Each side of a vehicle's open load bay needs a guide that keeps a 190 mm wide load off the painted wooden bar.

Measure x from the front face of the bay's rear bar, and depth down from the side bar's top.

- The bay is 240 mm wide and 36 mm deep.
- A hatch 212 mm wide, centred in the bay's floor, must lift straight out between the two guides.
- The side bar has screw pilots for 2.9 mm screws at x 14, 248 and 482, 9 mm down.
- Another fitting begins at x 508.
- The guide may not rise above the bar.
- A 1 kg load leans or slides against it, 10 N at most.
- Indoor use, with damp hands and loads.
- 2 a year.

The hatch leaves 14 mm on each side of the bay. I let the guide project 12 mm, so 216 mm stays open and the hatch has 2 mm a side.

A flat strip would leave its screw heads standing in the load's way. Bent to a channel, 0.91 mm aluminium is stiff enough for a 10 N push and still light. The web lies on the bar and the two flanges point into the bay, 22 mm apart over their outer faces, so a load is guided at two heights.

The length of 496 mm starts at the rear bar and stops 12 mm short of the next fitting. Three 3.2 mm holes lie inside the channel, where the screw heads cannot catch the load. Laser cutting and two bends need no special tool. White paint covers the sheet's edges, which are what the load touches. Paint doesn't blunt them, though: straight from the laser, the flanges would end in square 0.91 mm edges and sharp corners that can cut a damp hand or score the load. So the four free corners of the flanges are cut to a 3 mm radius, and all the sheet's edges are deburred and rounded to about 0.3 mm by hand before painting.

The part in CadQuery (millimetres):

```python
"""Runner, the guide on one side of the bay. The web lies on z = 0, the flanges point along +z, and y = 0 is the top edge.

x = 0 is the guide's middle, 248 mm from the rear bar. RUNNER_X and TOP are its place on the vehicle, and cancel out of the holes."""

import cadquery as cq

TOP = 375
RUNNER_X, RUNNER_LENGTH, RUNNER_HEIGHT, RUNNER_FLANGE, RUNNER_PITCH = 18, 496, 22, 12, 234
RUNNER_SCREW_Z = TOP - 9
THIN_SHEET = 0.91
THIN_BEND = 1
CLEAR = {2: 2.2, 3: 3.2, 3.5: 3.8, 4: 4.5, 5: 5.5, 6: 6.6, 8: 9, 10: 11}

RUNNER_SCREW_X = [RUNNER_X + k * RUNNER_PITCH for k in (-1, 0, 1)]

h, f, t = RUNNER_HEIGHT, RUNNER_FLANGE, THIN_SHEET
runner = (
    cq.Workplane("YZ")
    .polyline([(0, f), (0, 0), (-h, 0), (-h, f), (t - h, f), (t - h, t), (-t, t), (-t, f)])
    .close()
    .extrude(RUNNER_LENGTH / 2, both=True)
)

# The bends, outside and inside
runner = runner.edges("|X and <Z").fillet(THIN_BEND + t)
runner = runner.edges(
    cq.selectors.BoxSelector((-1, -h + t / 2, t / 2), (1, -t / 2, 3 * t / 2))
).fillet(THIN_BEND)

# The flanges' free corners; all edges are also rounded to about 0.3 by hand before painting
runner = runner.edges("|Y and >Z").fillet(3)

runner = (
    runner.copyWorkplane(cq.Workplane("XY"))
    .pushPoints([(x - RUNNER_X, RUNNER_SCREW_Z - TOP) for x in RUNNER_SCREW_X])
    .circle(CLEAR[3] / 2)
    .cutBlind(f)
)

result = runner
```
